- Part of a slipping clutch in a camera's pan drive. It turns with the shaft and presses a loose plastic lining onto the gear.
- Shaft: 5.96 mm, with two flats 5.0 mm apart where this part sits.
- Lining: 6.2 mm bore, 18.5 mm outside, dry acetal.
- On the other side a disc spring, 18 mm across, stands on its rim and pushes with about 170 N.
- Room: a well of 19.5 mm diameter. The part may be up to 0.7 mm thick, as a shim under the clutch's cap sets the spring's height.
- Up to 0.3 N m passes through this part to the shaft whenever the clutch slips.
- Need: 200 a year, with no tooling.

If this washer could turn on its shaft, the spring would rub and the slip torque would drift. Its hole therefore copies the shaft's two flats with 0.2 mm of play: 6.2 mm round and 5.2 mm over the flats.

The flats are only about 3.2 mm long, so 0.3 N m presses on their corners with roughly 90 N each, on a thin edge. Soft sheet would round off there. Hard 301 spring strip doesn't, and it stays flat under a spring that loads only its rim.

It is 0.5 mm thick, inside the 0.7 mm allowed. The outside is 18.5 mm, which carries the whole of the spring's rim, covers the lining and leaves 0.5 mm all round in the well. Laser cutting makes the outline and the flatted hole in one go, with no tool to pay for.

The model, in build123d:

```python
"""Pan friction washer."""

from build123d import *

PAN_SEAT = (6, 5)
PAN_CLUTCH_D = 18.5
PAN_FRICTION_T = 0.5


def prism(shape, plane, amount, mode=Mode.ADD, both=False):
    """Extrudes a sketch from that plane."""
    extrude(plane * shape, amount, dir=plane.z_dir, both=both, mode=mode)


def pocket(shape, plane, amount, both=False):
    prism(shape, plane, amount, Mode.SUBTRACT, both)


def disc(r, centre=(0, 0)):
    with BuildSketch() as sketch:
        with Locations(centre):
            Circle(r)
    return sketch.sketch


def flatted(d, flats):
    with BuildSketch() as sketch:
        Circle(d / 2)
        Rectangle(flats, d, mode=Mode.INTERSECT)
    return sketch.sketch


seat = PAN_SEAT
outside = PAN_CLUTCH_D
thick = PAN_FRICTION_T

with BuildPart() as part:
    prism(disc(outside / 2), Plane.XY, thick)
    pocket(flatted(seat[0] + 0.2, seat[1] + 0.2), Plane.XY, thick)

result = part.part
```
